The lid of a steam chamber is a ring with a pressure-tight centre. Design the centre. Heights are from the ring's sealing face, radii from its axis.

- The ring's bore is 350 mm. Above, a lip narrows it to 342 mm; the lip's underside slopes from height 19.5 mm at the bore to 20.7 mm at its edge.
- Steam pushes up from below with at most 0.24 MPa, or 0.24 x π x 175² = 23 kN, at 134 °C.
- Under it stands the handle of a loose inner lid, up to height 24.5 mm and out to radius 83 mm.
- Over it lies a thin cover, whose inside is at 86 mm in the middle and 58 mm at radius 171 mm.
- The lid is raised by hand, so weight counts.
- Its inside faces the load and must not rust. Each lid is water-tested.
- Quantity: 2,000 a year.

A flat disc fails twice. At the height of the ring's lip it would hit the inner lid's handle, and at 2.5 mm thick it would see about 0.75 x 0.24 x 175² / 2.5² = 880 MPa.

So it is a shallow spherical cap of 2.5 mm stainless 304, with an inside radius of 600 mm. The stress in the cap is 0.24 x 600 / (2 x 2.5) = 29 MPa away from its rim. At the rim, if the ring held it rigidly, bending would add about 1.27 x 29 = 37 MPa; the sum of 66 MPa is still less than half of the 145 MPa or so at which 304 yields when this hot. But the lid's bolts twist the ring a little, and that can bend the rim more than this sum shows. So the first lid must be water-tested bolted down, and its dome measured before and after. It weighs about 98,000 mm² x 2.5 mm x 7.9 g/cm³ = 1.9 kg. The middle of its inside is 43 mm up, well above the handle and below the cover.

A round blank is dished between punch and die, then trimmed to 349.7 mm, which leaves 0.15 mm all round in the bore for the weld. There is no knuckle or straight edge: the cap's outer surface lies flat against the sloping lip. Steam therefore presses it into its seat, and the weld doesn't carry the thrust alone. But the cap also pulls on its rim, mostly inward, with 0.24 x 600 / 2 = 72 N per mm along its slope. The lip can't hold that, so the weld must, all the way round.

The part in OpenSCAD (millimetres):

```openscad
// Lid dome, drawn upside down: z = 0 is the middle of its inside,
// 43 mm above the ring's sealing face, and +z points down toward that face.

$fn = 360;

BORE = 350;
WELD_GAP = 0.3;
DOME_T = 2.5;
DOME_CROWN = 600;
ARC_STEPS = 48;

// Arc of a spherical cap, from the axis out to diameter d.
function cap_arc(d, crown, grow = 0) =
    let (r = crown + grow, sweep = asin(d / 2 / r))
    [for (i = [0 : ARC_STEPS])
        let (a = sweep * i / ARC_STEPS)
        [r * sin(a), crown - r * cos(a)]];

function reversed(points) =
    [for (i = [len(points) - 1 : -1 : 0]) points[i]];

// A spherical shell that has no knuckle, its rim cut parallel to the axis.
module dome(d, crown, t) {
    rotate_extrude()
        polygon(concat(
            cap_arc(d, crown, t),
            reversed(cap_arc(d, crown))
        ));
}

dome(BORE - WELD_GAP, DOME_CROWN, DOME_T);
```
